So that no hand can push a robot's head past the range of its encoder, the head's turning shaft needs a hard stop 92 degrees to each side of straight ahead. The stop piece sits on a 25 mm vertical shaft with a 5 mm key that stands 2 mm proud and faces forward, in a 3 mm gap under a 59 mm gear. It meets the front ends of two fixed posts, 7 mm across flats, which lie 46 mm to each side of the shaft and end 9 mm behind its axis. The drive can push with 8 N m; the place is dry and indoors, and 50 are needed a year.

A flat finger does this, laser-cut from 3 mm mild steel to fill the gap on the shaft.

Its width sets the angle. At 92 degrees the centre line lies 50 × tan 2° = 1.7 mm behind the axis at the post's outer edge, so half the width must be about 7.3 mm to touch an end 9 mm back. That gives 14.6 mm. A reach of 52 mm covers the whole end of the post.

At 8 N m the post pushes back with 8/0.046 = 174 N. Where the finger leaves its 38 mm hub, 27 mm further in, that bends it with 4.7 N m, or 44 MPa in its plane. Fillets of 8 mm ease that corner. The key presses on the keyway's side with about 100 MPa, which the steel also bears.

The finger is symmetrical, so it can't be fitted the wrong way up. It is zinc plated.

The model, in CadQuery:

```python
"""Stop finger. Keyed on the neck's shaft, under the gear. It points where the head looks."""

import cadquery as cq

SLIP = 0.2
BEARINGS = {"6805": (25, 37, 7, 28.8), "6804": (20, 32, 7, 23.8), "6802": (15, 24, 5, 17.9), "686": (6, 13, 5, 8.2)}  # bore, outside, width, inner ring
KEY = 5
KEY_OVER = 2.3
HUB_D = 38
CAM_T = 3
STOP_FINGER = (52, 14.6)


def block(x, y, z):
    """A box between two values on each axis."""
    return (
        cq.Workplane("XY")
        .box(x[1] - x[0], y[1] - y[0], z[1] - z[0], centered=False)
        .translate((x[0], y[0], z[0]))
    )


def hub_keyway(length, play=0.0):
    return block((0, BEARINGS["6805"][0] / 2 + KEY_OVER + play), (-(KEY + play) / 2, (KEY + play) / 2), (0, length))


reach, width = STOP_FINGER
finger = (
    cq.Workplane("XY")
    .circle(HUB_D / 2)
    .extrude(CAM_T)
    .union(block((0, reach), (-width / 2, width / 2), (0, CAM_T)))
)
finger = finger.edges("|Z").edges("<X").fillet(8)
finger = finger.edges("|Z and >X").fillet(2)

bore = cq.Workplane("XY").circle((BEARINGS["6805"][0] + SLIP) / 2).extrude(CAM_T)
finger = finger.cut(bore).cut(hub_keyway(CAM_T, SLIP))

result = finger
```
